Support wheels keep a squeegee at the right height, so that its rubber blades bend by a set amount. Design the bracket for one wheel.

- Datum: the underside of the steel carrier plate, 66 mm above the floor when the blades just touch it. At work the blades normally bend by 4 mm, the wheel stands on the floor, and the datum is at 62 mm.
- The wheel is 70 mm in diameter. Its axle is normally 27 mm below the datum.
- The axle is a shoulder screw with an M8 thread, 13 mm long, put in from outside. The wheel's middle runs 10 mm outside your face.
- Service staff must be able to set the blades 2 mm lower or higher, with no loose parts to lose.
- Keep 20 mm clear of the floor.
- If the lift is driven down by mistake, one wheel may take 650 N.

Wet, with grit. 600 a year.

For the setting I use three tapped holes instead of a slot, which could slip. They are 16 mm apart along the plate, and each lies 2 mm higher than the last, so moving the screw by one hole changes the blades by just 2 mm. The spacing leaves 8 mm of metal between threads.

The bracket is a plate of S235, 54 × 39 mm, laser cut, then drilled and tapped, and welded under the carrier by its long edge. The thread wants 12 mm of thickness, one and a half diameters, and strength follows: 650 N at 16 mm from the plate's middle gives only 8 MPa at the weld. With the wheel on the floor, the lower edge is 23 mm above it when the screw is in the middle hole, and 21 mm when it is in the highest. A plate 2 mm taller would come down to 19 mm there, 1 mm short of the 20 mm asked for. The height chosen leaves 6 mm of metal under the lowest thread. The lower corners are rounded to 10 mm.

The model, in build123d:

```python
"""Castor lug. The origin is the middle hole, halfway through the plate and 27 mm below the carrier's underside; x runs along the plate, z up."""

from build123d import *

CHEEK_T = 12
BEAM_Z = 66
ROLLER_D = 70
BLADE_BEND, CASTOR_STEP = 4, (16, 2)  # the support wheels let the blades bend so far; the next hole, along and up, sets another bend


def outline(points, plane=Plane.XY):
    """A face through corners (u, v) or (u, v, radius)."""
    with BuildSketch(plane) as sketch:
        Polygon(*[p[:2] for p in points], align=None)
        for u, v, radius in (p for p in points if len(p) > 2):
            fillet(sketch.vertices().sort_by_distance((u, v))[0], radius)
    return sketch.sketch


CASTOR_Z = ROLLER_D / 2 + BLADE_BEND

(along, up), drop = CASTOR_STEP, BEAM_Z - CASTOR_Z
with BuildPart() as plate:
    with BuildSketch(Plane.XZ):
        add(outline([(-along - 11, drop), (-along - 11, -12, 10), (along + 11, -12, 10), (along + 11, drop)]))
        with Locations(*[(k * along, k * up) for k in (-1, 0, 1)]):
            Circle(4, mode=Mode.SUBTRACT)
    extrude(amount=CHEEK_T / 2, both=True)

result = plate.part
```
